Top plate of the drone's electronics stack: it holds all the antennas clear of the boxes below. One per aircraft, 12 a year.

From the plate's centre, four M4 standoffs come up from below on a 40 mm radius, at 45° and every 90° on. Four whip antennas stand on a 42 mm radius at 0°, 90°, 180° and 270°. Each has a 6.35 mm threaded stem with a nut below, and a 9 mm body above. A 10 mm mast with an M4 thread in its foot stands in the centre and carries a 48 g satellite antenna 115 mm up. That antenna's lead comes down at (14, 14) through a rubber grommet made for a 12 mm hole in 2 mm sheet.

In a hard landing the mast may rock its foot by about 0.2 N m. Twigs brush the whips, and rain falls on everything.

At 0.2 N m strength decides nothing, so the plate follows its fittings. The grommet calls for 2 mm sheet; I take 5052, laser cut and anodised for the rain.

A disc 104 mm across leaves 10 mm of metal outside the whips' centres, enough for their bodies and nuts, and no corners for twigs to catch on.

The whips' holes are 6.5 mm, a close fit on the stems. The standoffs and the mast share 4.5 mm holes for M4 screws, and the mast's screw comes up from below, so it goes in before the plate is set on its standoffs. The 12 mm hole for the lead lies between the mast and one standoff and clears both.

The model, in CadQuery:

```python
"""Antenna tier."""

import cadquery as cq

THIN = 2  # hatch and stack plates
CLEAR = {3: 3.4, 4: 4.5, 5: 5.5, 6: 6.6, 8: 9}  # clearance holes by thread
TIER_D = (150, 176, 104)
TIER_POSTS = (60, 40)  # radius of the lower and the upper standoffs
WHIP_R = 42
SMA_HOLE = 6.5
MAST_LEAD_AT = (14, 14)
SMALL_GROMMET = (12, 8)


def make_antenna_tier():
    return (
        cq.Workplane("XY")
        .circle(TIER_D[2] / 2)
        .polarArray(TIER_POSTS[1], 45, 360, 4)
        .circle(CLEAR[4] / 2)
        .pushPoints([(0, 0)])
        .circle(CLEAR[4] / 2)
        .polarArray(WHIP_R, 0, 360, 4)
        .circle(SMA_HOLE / 2)  # SMA bulkheads
        .pushPoints([MAST_LEAD_AT])
        .circle(SMALL_GROMMET[0] / 2)
        .extrude(THIN)
    )


result = make_antenna_tier()
```
